Fat from a full load of roasting chickens, up to 7 litres, has to be caught and carried away after every load. Design the tray that does it; we build 150 ovens a year.

It stands on a flat deck between two walls 820 mm apart and slides out forward. Measure depth from the cabinet's front. A fixed stop stands at 341 mm. The inner face of the closed door glass is at 17.5 mm and its outer face at 12.5 mm, well above the tray, and fat running down the glass must fall inside.

Rails on both walls, their undersides 40 mm above the deck, keep the tray level as it is drawn out. Guides on the walls shed fat 24 mm inward.

The fat is hot, and the tray is washed daily with detergent. The cook needs something to pull at the front.

The rails allow 40 mm of height, so capacity has to come from area. I make the tray 816 mm wide, 2 mm clear of each wall, and 331 mm deep, from the stop to 10 mm behind the cabinet's front. Its front wall then stands ahead of both faces of the glass.

The end and back walls are 38 mm high, but the corners are closed only up to 34.4 mm, which is 33.4 mm above the inside of the floor. So it holds 9.0 litres before it runs over. Seven litres stand 7,000,000 / (814 x 329) = 26 mm deep, which leaves about 7 mm against slopping. The rim runs 2 mm under the rails.

That is too little for carrying hot fat. With 7 litres in it, the tray runs over at a sideways tilt of atan(7 / 407) = 1 degree, so it can't be lifted full without a risk of scalds. It is therefore bailed on the deck first. The cook, in heat-proof gloves, draws it out no more than 150 mm, so that the deck still bears it, and bails the fat into a lidded can until it is 7 mm deep, which is just under 2 litres. Tilted sideways, 2 litres run to the low end in a wedge 2 x 2,000,000 / (329 x 33.4) = 364 mm long before they reach the rim. So the tray then stands a tilt of atan(33.4 / 364) = 5 degrees, with one end about 75 mm above the other, and can be carried level to be emptied.

Two bought parts come with every oven for this: a flat-bottomed stainless scoop 120 mm wide, with a line 7 mm above its bottom to show when to stop, and a 10-litre stainless can with a lid, which holds the whole 7 litres. I ask the writer of the oven's manual to give these steps, with the 150 mm and the 7 mm, and to forbid lifting the tray before it is bailed. The model below is the tray alone.

It is folded from one 0.91 mm sheet of 304, which takes hot fat and detergent, and the corners are welded tight. The deck carries the weight until the tray is lifted, so thin sheet keeps it light.

The front rim turns outward and down, 10 mm out and 15 mm down. That gives the fingers a hold. Its cut edge is deburred, since they touch it.

The model, in OpenSCAD:

```openscad
// Drip pan. The origin is in the middle of its underside, 175.5 mm behind the cabinet's front, and y runs to the back.

$fn = 96;

THIN = 0.91;
LEFT = -392; // walls of the chamber
RIGHT = 428;
CHAMBER = RIGHT - LEFT;
PAN_Y = [10, 341]; // the pan reaches under the shut panes
PAN_H = 38;
PAN_LIP = [10, 15];
PAN_PLAY = 2;

// Points of an arc about c, both ends included
function arc(c, r, from, to) =
    let (n = ceil(abs(to - from) / 360 * $fn))
    [for (i = [0:n]) let (w = from + (to - from) * i / n) c + r * [cos(w), sin(w)]];

// Floor on z = 0 and four walls, welded at the corners; lip is the reach and the drop of the lip on the front wall.
module tray(length, width, height, t, lip) {
    a = length / 2;
    b = width / 2;

    // the lip is folded outwards and down from the front wall
    fold = atan2(lip[0], lip[1]); // between the lip and the wall
    bend_z = height - t / tan(fold / 2);
    normal = [-cos(fold), sin(fold)]; // square to the lip
    tip = [-b - lip[0], height - lip[1]];

    // floor and long walls, the inside radius is t
    rotate([90, 0, 90])
        linear_extrude(height = 2 * (a - 2 * t), center = true)
            polygon(concat(
                [tip],
                arc([-b - t, bend_z], t, 180 - fold, 0),
                arc([-b + 2 * t, 2 * t], 2 * t, 180, 270),
                arc([b - 2 * t, 2 * t], 2 * t, 270, 360),
                [[b, height], [b - t, height]],
                arc([b - 2 * t, 2 * t], t, 360, 270),
                arc([-b + 2 * t, 2 * t], t, 270, 180),
                arc([-b - t, bend_z], 2 * t, 0, 180 - fold),
                [tip + t * normal]
            ));

    // reliefs: only the walls run on to the corners
    translate([-a, -b, 2 * t])
        cube([length, t, height - 6 * t]);
    translate([-a, b - t, 2 * t])
        cube([length, t, height - 2 * t]);

    // floor and end walls
    rotate([90, 0, 0])
        linear_extrude(height = width - 4 * t, center = true)
            polygon(concat(
                [[-a, height]],
                arc([-a + 2 * t, 2 * t], 2 * t, 180, 270),
                arc([a - 2 * t, 2 * t], 2 * t, 270, 360),
                [[a, height], [a - t, height]],
                arc([a - 2 * t, 2 * t], t, 360, 270),
                arc([-a + 2 * t, 2 * t], t, 270, 180),
                [[-a + t, height]]
            ));
    for (x = [-a, a - t])
        translate([x, -b + t + 0.2, 2 * t])
            cube([t, width - 2 * t - 0.4, height - 6 * t]);
}

depth = PAN_Y[1] - PAN_Y[0];

tray(CHAMBER - 2 * PAN_PLAY, depth, PAN_H, THIN, PAN_LIP);
```
